Two upright rods guide the lifting carriage of a desk plotter. Heights are from the underside of the base block.
- The base with its facing is 18.5 mm thick and has 6.1 mm holes. An M6 nut 3 mm high clamps it from below and one 5.2 mm high from above. The table is at -4 mm.
- A plastic sleeve, 111 mm long with a 5.2 mm bore, is pushed on warm from the top. It must come to rest at 25.5 mm.
- A tie 3 mm thick with 5.4 mm holes sits on the sleeve's upper end, at 136.5 mm.
- The carriage presses sideways with up to 1 N, as high as 102 mm.
- Nothing may stand higher than 146 mm.
- Rooms can be damp.

Twenty rods are needed a year.

A straight, stiff rod is wanted, with a thread at one end only and a stop for the sleeve. Mild steel wire of 5.3 mm is cut to 149.5 mm and an M6 thread is rolled on its lowest 29 mm. Rolling raises the crests to 6 mm, while the rest stays at wire size. The sleeve and the tie therefore pass over the plain end, and the end of the thread makes the step that stops the sleeve at 25.5 mm. A turned shoulder is not needed.

The thread starts 3.5 mm below the base, enough for the thin nut and still clear of the table. Above the upper nut the rod bends by 1 N × 78³ / (3 × 210,000 × 38.7) = 0.02 mm, which the slide does not notice. Both ends have a 0.5 mm chamfer to start the nuts and the sleeve. Zinc plating keeps off rust in damp rooms.

The model, in build123d:

```python
"""Guide rod. Its lower end is at z = 0, 3.5 mm below the underside of the base block; rod_foot and rod_top are heights above the table."""

from build123d import *

rod_d, rod_thread = 5.3, 6  # M6-6g, rolled on wire of its pitch diameter
rod_thread_length = 29  # the thread runs out above the nut, and the sleeve stops on its end
rod_foot, rod_top, rod_chamfer = 0.5, 150, 0.5
ON = (Align.CENTER, Align.CENTER, Align.MIN)

with BuildPart() as rod:
    Cylinder(rod_d / 2, rod_top - rod_foot, align=ON)
    Cylinder(rod_thread / 2, rod_thread_length, align=ON)
    ends = rod.edges().filter_by(GeomType.CIRCLE).sort_by(Axis.Z)
    chamfer([ends[0], ends[-1]], rod_chamfer)

result = rod.part
```
